A lidar stands on a 4 mm aluminium plate. Behind it, a single post on the same plate carries a camera platform. The thin plate alone lets the post lean, so it needs support from below. Measure from the lidar's axis, with +y toward the post.

1. The lidar's base has four M6 threads, 14 mm deep, at (±42.4, ±42.4).
2. The post is 12 × 50 mm, with its long side along y and its middle at y 114. It has M6 threads at y 97 and 131.
3. The post's load is 4.6 kg, centred above the lidar; shocks reach 3 g.
4. Under the steady load, this support may bend by no more than 0.05 degree.
5. Below the plate there is 158 mm of width and 32 mm of height. A rear wall at y 108 has an opening 94 mm wide and 13 mm deep, down from the plate.
6. 30 a year.

The lidar's base is the stiffest thing nearby, so this plate ties the post to its four screws. Between the rear screws and the post lie 47 mm that bend under about 3 N m. The 4 mm plate alone would tilt by over 0.1 degree. With 12 mm of 6061-T6, 150 mm wide, it is 3,000 × 47 / (69,000 × 21,600) rad, or 0.005 degree.

Twelve millimetres also just pass the opening in the rear wall. There the plate narrows to a tongue, 90 mm wide at its root and 50 at its tip, which reaches 2 mm past the post. The full width stops at y 102, short of the wall.

Laser cutting makes the outline and a 60 mm opening in the middle. The six 6.6 mm screw holes are drilled in a jig, because they must line up through two plates.

The model, in CadQuery:

```python
"""Post backing. It lies under the lidar plate and leads the post's moment into the lidar's four screws"""

import cadquery as cq

BOTH = (-1, 1)
CLEAR = {3: 3.4, 4: 4.5, 5: 5.5, 6: 6.6, 8: 9, 10: 11}
MAST_Y, LIDAR_Y = -86, -92
PEDESTAL_L = 208
POST_BACKING_T = 12
POST_BACKING_W = 150
LIDAR_CIRCLE = 120
POST_Y = 22
POST_W = 50
POST_SCREWS = [(0, e * 17) for e in BOTH]
TONGUE_END, TONGUE_ROOT, TONGUE_TIP = POST_Y + POST_W / 2 + 2, 90, 50  # the plates reach back to the post


def tongued(width, front, back, middle):
    """Corners of a plate from front to back, with a tongue that reaches on to the post; its origin is at y = middle."""
    half = [(width / 2, front), (width / 2, back), (TONGUE_ROOT / 2, back), (TONGUE_TIP / 2, TONGUE_END)]
    return [(x, y - middle) for x, y in half] + [(-x, y - middle) for x, y in half[::-1]]


plate = (
    cq.Workplane("XY")
    .polyline(tongued(POST_BACKING_W, LIDAR_Y - LIDAR_CIRCLE / 2 + 6, MAST_Y + PEDESTAL_L / 2 - 8, LIDAR_Y))
    .close()
    .extrude(POST_BACKING_T)
    .edges("|Z")
    .fillet(6)
)

plate = plate.faces(">Z").workplane(origin=(0, 0, 0)).hole(LIDAR_CIRCLE / 2)
plate = (
    plate.faces(">Z")
    .workplane(origin=(0, 0, 0))
    .polarArray(LIDAR_CIRCLE / 2, 45, 360, 4)
    .hole(CLEAR[6])
)
plate = (
    plate.faces(">Z")
    .workplane(origin=(0, POST_Y - LIDAR_Y, 0))
    .pushPoints(POST_SCREWS)
    .hole(CLEAR[6])
)

result = plate
```
